Two rollers guide the smooth back of a 25 mm wide toothed belt up to a drive pulley and down again, 600 rollers a year in all. Each turns on two 6001 bearings (28 mm outside, 8 mm wide) side by side on a fixed axle, which should lie under the belt's middle. The axle's centre is 39.8 mm above the back of the belt's straight run. The two axles are 98 mm apart, and two strands of 5.6 mm pass between the rollers. The belt runs at up to 3.2 m/s and turns 118° round a roller; at a pull of 1.24 kN that loads it with 2.1 kN. The pulley's flanges keep the belt on its track.

The axle height asks for a radius near 40 mm. I make the tread 80 mm across, so it presses 0.2 mm into the belt's soft back and always turns with it. Between two such rollers 18 mm remain, and the strands pass with 6.8 mm to spare.

The roller is 28 mm long, 1.5 mm more than the belt on each side. It needs no flanges, as the pulley has them.

The load stays fixed while the roller turns, so the outer rings would creep in a loose seat. The seat is bored to 27.99 mm for a press fit. The bearings go in from one side against a 6 mm lip, which centres the pair under the belt, and a circlip closes the seat.

6061-T6 bar keeps the spinning mass low. Tread and seat are turned in one chucking, so they run true to each other.

The part in OpenSCAD (millimetres):

```openscad
// Large idler.

$fn = 192;

race_press = 0.01;  // an M7 seat: the idlers' outer rings turn under the belt's load

// 80 mm frame and HTD 8M belt
width = 25;
idler = 80;
race = 28;
race_w = 8;
lip = 6;
circlip = [29.4, 1.2];

// Origin: the roller's inner face. Both bearings are pressed in against the lip, and a circlip keeps them there.
module idler_profile() {
    r = idler / 2;
    seat = (race - race_press) / 2;
    lip_r = race / 2 - 2;
    length = width + 3;
    polygon([
        [lip_r, 0], [r, 0], [r, length - 0.5], [r - 0.5, length],
        [seat + 0.5, length], [seat, length - 0.5], [seat, lip], [lip_r, lip]
    ]);
}

difference() {
    rotate_extrude() idler_profile();
    translate([0, 0, lip + 2 * race_w])
        cylinder(d = circlip[0], h = circlip[1] + 0.1);  // DIN 472
}
```
